A spring clamp holds a phone between two folding jaws. This is its fixed half, with the lower jaw; the upper jaw rides on a slider. Datum: clamp middle, and the cover's seat at z = 0; the phone is toward +z.

- Slider: meets the frame at y = 25; travel 34.2.
- Two rods, 2.2 across with 3.0 collars, at x ±7.5, z 2.25, in springs 4.2 across. The springs push on the frame at y = 21 and enter from the lower end.
- Jaw: 23.4 wide, on a 2 mm pin (head 3 × 3) at y −33, z 9.1. Folded, its lip rests at z 6.8.
- Open, its heel, 9 wide, presses at y −29.8, z 5.9 to 6.8, with 177 N; the pin pulls outward with 203 N.
- Cover: tapping screws 2.2 × 6.5 at (0, 20.3) and (0, −16), heads at z 0.2, through bosses that reach in to z 1.6; its ribs enter 2.7 deep, within x ±3.7. Two more, 2.2 wide, close the rods' slots from y 21.2 to 24.7. A detent spring stands at (0, −1.9), z 3.1.
- Front below z 12.5.
- 100,000 yearly.

The heel and pin pull against each other with some 200 N only 3 mm apart, so the hinge end decides the shape. The heel bears on a sill 2 mm thick and 2.5 high. A block only as wide as the heel would see about 60 MPa at its foot, too much for ABS. Run from rail to rail, the sill would see about 23 MPa if its whole length shared the load. Behind the heel it sees more, since so low a sill spreads the load little. The two low ribs prop it there, but a first moulding must show that it takes the 177 N.

Two rails carry the pin, one in a blind hole. They meet the spine over only 0.5 mm of height, so a 1.4 mm gusset ties them to it.

The spine holds two 4.5 mm channels for the springs, open to the back so that the mould can form them. At y = 21 they narrow to 2.4 mm, and that step takes the springs and the rods' collars. Two low ribs along the middle support the folded lips. Between the channels the spine is cored out for the cover's ribs and the detent spring.

ABS moulding suits the visible rails; one slide forms the hinge holes.

The part in CadQuery (millimetres):

```python
"""Clamp frame. Here z = 0 is the back of the rails, 3.8 in front of the cover's seat, which is SPINE_Z."""

from math import radians, sqrt, tan
import cadquery as cq

DRAFT = 0.6  # degrees, on the walls along a pull
WALL = 2.0
RIB = 1.2
LEAD_IN = 0.3
TIGHT = 0.03  # interference under a knurl, which adds its own
PILOT = 1.8
BOSS_D = 4.6
CLAMP_HALF, CLAMP_END, CLAMP_T, CLAMP_CORNER, CLAMP_EDGE, SEAM_Y = 16.2, 42.8, 8.3, 1.6, 0.9, 25.0
OPEN_HALF, OPEN_END, OPEN_EDGE, SPINE_END, RELIEF_W, RELIEF_H = 11.9, 39.2, 0.4, 35.6, 1.4, 4.0
GUIDE_X, GUIDE_W, GUIDE_TOP, FLOOR_TOP = 3.0, 1.2, 3.0, 0.5
ROD_X, ROD_Z, CHANNEL_D, BLOCK_Y = 7.5, -1.55, 4.5, 21.0
SPINE_HALF = 11.7
SPINE_Z = -3.8
COVER_T = 1.4
COVER_SCREWS, COVER_SEAT_Z = [(0.0, 20.3), (0.0, -16.0)], -3.6  # the screws, and where their heads sit in the cover
ROD_D = 2.2
HINGE_Y, HINGE_Z, HINGE_R = 33.0, 5.3, 3.2
PIN_D = 2.0
PIN_HEAD_D = 3.0
SILL_T = 2.0
RAIL_GUSSET = 1.4  # ties each rail, with its hinge holes, to the spine


def lean(height, angle=DRAFT):
    """How far a drafted wall moves over a height."""
    return abs(height) * tan(radians(angle))


def rounded_rect(width, length, radius):
    return cq.Sketch().rect(width, length).vertices().fillet(radius)


COVER_BOSS_Z = COVER_SEAT_Z + COVER_T
PIN_END = CLAMP_HALF - WALL
CORE_HALF = ROD_X - CHANNEL_D / 2 - 1.35


def clamp_blank():
    """Frame and slider as one body, with the spine down to its seat."""
    outer = rounded_rect(2 * CLAMP_HALF, 2 * CLAMP_END, CLAMP_CORNER)
    middle = cq.Workplane("XY", origin=(0, 0, RELIEF_H))
    body = (
        middle.placeSketch(outer).extrude(CLAMP_T - RELIEF_H, taper=DRAFT)
        .union(middle.placeSketch(outer).extrude(-RELIEF_H, taper=DRAFT))
        .faces(">Z").edges().fillet(CLAMP_EDGE)
    )

    relief = (
        cq.Workplane("XZ")
        .polyline([(CLAMP_HALF + 0.1, RELIEF_H), (CLAMP_HALF - RELIEF_W, 0), (CLAMP_HALF + 0.1, 0)]).close()
        .extrude(SPINE_END, both=True)
    )
    body = body.cut(relief).cut(relief.mirror("YZ"))

    opening = (
        cq.Workplane("XY", origin=(0, 0, CLAMP_T))
        .placeSketch(rounded_rect(2 * OPEN_HALF, 2 * OPEN_END, 0.8))
        .extrude(-CLAMP_T, taper=DRAFT)
    )
    rim = cq.selectors.BoxSelector(
        (-OPEN_HALF - 0.1, -OPEN_END - 0.1, CLAMP_T - 0.1), (OPEN_HALF + 0.1, OPEN_END + 0.1, CLAMP_T + 0.1)
    )
    body = body.cut(opening).faces(">Z").edges(rim).chamfer(OPEN_EDGE)

    spine = (
        cq.Workplane("XZ")
        .polyline([(SPINE_HALF + 0.9, FLOOR_TOP), (SPINE_HALF, SPINE_Z), (-SPINE_HALF, SPINE_Z), (-SPINE_HALF - 0.9, FLOOR_TOP)]).close()
        .extrude(SPINE_END, both=True)
    )
    gusset = (
        cq.Workplane("XZ")
        .polyline([(OPEN_HALF - RAIL_GUSSET, FLOOR_TOP), (OPEN_HALF, FLOOR_TOP), (OPEN_HALF, FLOOR_TOP + RAIL_GUSSET)]).close()
        .extrude(SPINE_END, both=True)
    )
    body = body.union(spine).union(gusset).union(gusset.mirror("YZ"))

    # roofs over the rod channels
    roof_r = CHANNEL_D / 2 + RIB
    roof_half = sqrt(roof_r**2 - ROD_Z**2)
    for x in (ROD_X, -ROD_X):
        roof = (
            cq.Workplane("XZ")
            .moveTo(x - roof_half, 0)
            .threePointArc((x, ROD_Z + roof_r), (x + roof_half, 0))
            .close()
            .extrude(SPINE_END, both=True)
        )
        body = body.union(roof)

    # draft on the spine's lower end
    spine_end = (
        cq.Workplane("YZ")
        .polyline([(-SPINE_END, 0), (-SPINE_END + lean(SPINE_Z, 1), SPINE_Z), (-SPINE_END - 1, SPINE_Z), (-SPINE_END - 1, 0)]).close()
        .extrude(CLAMP_HALF, both=True)
    )
    body = body.cut(spine_end)

    sill_y = HINGE_Y - HINGE_R - SILL_T / 2
    floor = cq.Workplane("XY", origin=(0, 0, FLOOR_TOP))
    sill = floor.center(0, -sill_y).rect(2 * (OPEN_HALF + RIB), SILL_T).extrude(GUIDE_TOP - FLOOR_TOP, taper=DRAFT)
    body = body.union(sill)
    for x in (GUIDE_X, -GUIDE_X):
        guide = floor.center(x, 0).rect(GUIDE_W, 2 * sill_y).extrude(GUIDE_TOP - FLOOR_TOP, taper=DRAFT)
        body = body.union(guide)

    hinge = cq.Workplane("YZ", origin=(0, -HINGE_Y, HINGE_Z))
    return (
        body
        .cut(hinge.circle((PIN_HEAD_D - TIGHT) / 2).extrude(-CLAMP_HALF))
        .cut(hinge.circle((PIN_D - TIGHT) / 2).extrude(PIN_END))
    )


def trough(x, width, y0, y1):
    """A round-topped channel around a rod, open to the back."""
    half = width / 2
    return (
        cq.Workplane("XZ", origin=(0, y1, 0))
        .moveTo(x - half - 0.04, SPINE_Z)
        .lineTo(x - half, ROD_Z)
        .threePointArc((x, ROD_Z + half), (x + half, ROD_Z))
        .lineTo(x + half + 0.04, SPINE_Z)
        .close()
        .extrude(y1 - y0)
    )


def beyond_seam():
    """All that lies past the frame's drafted end."""
    end = SEAM_Y - lean(CLAMP_T)
    return (
        cq.Workplane("YZ")
        .polyline([(SEAM_Y, RELIEF_H), (end, RELIEF_H + CLAMP_T), (2 * CLAMP_END, RELIEF_H + CLAMP_T),
                   (2 * CLAMP_END, RELIEF_H - CLAMP_T), (end, RELIEF_H - CLAMP_T)])
        .close()
        .extrude(2 * CLAMP_HALF, both=True)
    )


def make_clamp_frame():
    frame = clamp_blank().cut(beyond_seam())
    for x in (ROD_X, -ROD_X):
        frame = frame.cut(trough(x, CHANNEL_D, -CLAMP_END, BLOCK_Y))  # springs and rods go in from the lower end
        frame = frame.cut(trough(x, ROD_D + 0.2, BLOCK_Y, SEAM_Y))

    core_y0, core_y1 = RIB - SPINE_END, SEAM_Y - 1.1
    core = (
        cq.Workplane("XY", origin=(0, (core_y0 + core_y1) / 2, SPINE_Z))
        .placeSketch(rounded_rect(2 * CORE_HALF, core_y1 - core_y0, 1.0))
        .extrude(FLOOR_TOP - RIB - SPINE_Z, taper=DRAFT)
    )
    frame = frame.cut(core)

    boss_root = FLOOR_TOP - RIB / 2
    for x, y in COVER_SCREWS:
        for level in (GUIDE_TOP, COVER_BOSS_Z):
            boss = (
                cq.Workplane("XY", origin=(x, y, boss_root))
                .circle((BOSS_D + 0.6) / 2)
                .extrude(level - boss_root, taper=DRAFT)
            )
            frame = frame.union(boss)

    # Cored holes for tapping screws, with a lead-in.
    pilot = (
        cq.Workplane("XZ")
        .polyline([(0, COVER_BOSS_Z), (PILOT / 2 + LEAD_IN, COVER_BOSS_Z), (PILOT / 2, COVER_BOSS_Z + LEAD_IN),
                   (PILOT / 2 - lean(GUIDE_TOP - COVER_BOSS_Z), GUIDE_TOP), (0, GUIDE_TOP)])
        .close()
        .revolve(360, (0, 0, 0), (0, 1, 0))
    )
    for x, y in COVER_SCREWS:
        frame = frame.cut(pilot.translate((x, y, 0)))
    return frame


result = make_clamp_frame()
```
